- Middle piece of a track roller on a mower: it joins two running discs and keeps them in line.
- Datum: the roller's axis and mid-plane.
- Each disc has a spigot, 57.09 mm in diameter and 12 mm long, that points inward. The discs' shoulders must sit 44 mm either side of the mid-plane.
- The bearings are in the discs. A fixed 25 mm axle passes through the middle.
- The track's guide teeth run between the discs. Their tips come within 36.5 mm of the axis.
- A roller carries 515 N standing, and up to 2,060 N when one side of the machine rests on a stone.
- Mud and water. 2,400 a year.

The discs need a true distance piece that grips their spigots, so this is a plain tube: 65 mm outside, 57 mm bore, 88 mm long. Its outside radius of 32.5 mm passes 4 mm inside the tips of the guide teeth.

The bore is 0.09 mm smaller than the spigots, and the press fit replaces welding, which would pull the discs out of line. If the tube took all of that stretch, its hoop stress would be 0.09 / 57 x 210,000 = 332 MPa. Mild steel would yield, so I choose S355 tube.

At 2,400 a year it must be quick to make. It is bored right through and faced to length, with no steps. The faces set the discs' distance, and 0.5 mm chamfers in the bore lead the spigots in. Zinc plating guards it where stones would chip paint.

CAD program (CadQuery, mm):

```python
"""Roller hub."""

import cadquery as cq

DISC_WIDTH = 12
CHANNEL_GAP = 120
COLLAR_WIDTH = 4
HUB_D = 65
ROLLER_SPIGOT = 57


def hub_half(gap):
    return gap / 2 - COLLAR_WIDTH


end = hub_half(CHANNEL_GAP) - DISC_WIDTH
hub = (
    cq.Workplane("XY")
    .workplane(offset=-end)
    .circle(HUB_D / 2)
    .circle(ROLLER_SPIGOT / 2)
    .extrude(2 * end)
    .faces("|Z")
    .edges()
    .chamfer(0.5)
)

result = hub
```
